Please design the hinge pin of a leash carabiner's gate; it has a second job as the stop of the lock sleeve. It crosses a round gate of 6.5 mm, through 2.0 mm holes in a fork, and a 3 mm frame tongue with a 2.05 mm hole. Take the crossing of pin and gate axes as datum. The sleeve's skirt turns round the gate, 8.8 mm inside and 10.4 mm outside. At the front it must pass over the pin's end, which a 4.2 mm window in it bares when locked. At the rear a step in the skirt, its ceiling 1.6 mm above the pin's axis, must rest on the pin and stop against it both ways. In an overload the tongue pulls across the pin with 820 N. It goes in last, from the rear, and must never come out. Wet use. We need 100,000 a year.

It goes in last, from the rear, and must never come out, and its front end can be reached through the window. A rivet suits that: cold headed in stainless 304, pushed in from behind and peened in front.

The shank is 1.96 mm for the 2.0 mm holes. In double shear it sees 820 / (2 × 3.02) = 136 MPa, well under 304's shear strength.

The two heads differ because their jobs do. The rear one is 3.2 mm across, so its top lies at the step's 1.6 mm, and 2 mm high, so it reaches 5.25 mm from the gate's axis and meets most of the skirt's 0.8 mm wall below its rounded edge. The front one is a low dome, 2.6 mm across and 0.6 mm proud, bedded on the round gate. It reaches 3.85 mm, which leaves 0.55 mm under the turning skirt.

The part in FreeCAD (millimetres):

```python
"""Hinge rivet."""

import FreeCAD as App
import Part
from FreeCAD import Vector
from math import pi, sqrt

GATE_D = 6.5
RIVET_HOLE = 2
RIVET_D, DOME_D, DOME_H = RIVET_HOLE - 0.04, 2.6, 0.6
STOP_D, STOP_H, STOP_R = 3.2, 2, 0.3  # the rivet's rear head


def rivet_blank(length):
    """Rear head and shank, along z from the underside of that head."""
    head = Part.makeCylinder(STOP_D / 2, STOP_H, Vector(0, 0, -STOP_H))
    rim = [e for e in head.Edges if e.BoundBox.ZMax < -STOP_H / 2]
    head = head.makeFillet(STOP_R, rim)
    shank = Part.makeCylinder(RIVET_D / 2, length)
    return head.fuse(shank)


# the shank ends inside the peened head
blank, bed = rivet_blank(GATE_D + DOME_H / 4), sqrt(GATE_D**2 - DOME_D**2) / 2 + GATE_D / 2
dome_rise = GATE_D + DOME_H - bed

gate = Part.makeCylinder(
    GATE_D / 2, GATE_D, Vector(0, -GATE_D / 2, GATE_D / 2), Vector(0, 1, 0)
)

# peened head, bedded on the round gate
top, bottom = Vector(0, 0, bed + dome_rise), Vector(0, 0, bed - dome_rise)
ellipse = Part.Ellipse(Vector(DOME_D / 2, 0, bed), top, Vector(0, 0, bed))
arc = Part.ArcOfEllipse(ellipse, -pi / 2, pi / 2)
profile = Part.Wire([arc.toShape(), Part.LineSegment(top, bottom).toShape()])
dome = Part.Face(profile).revolve(Vector(0, 0, 0), Vector(0, 0, 1), 360)
rivet = dome.cut(gate).fuse(blank).removeSplitter()

result = rivet
Part.show(result)
```
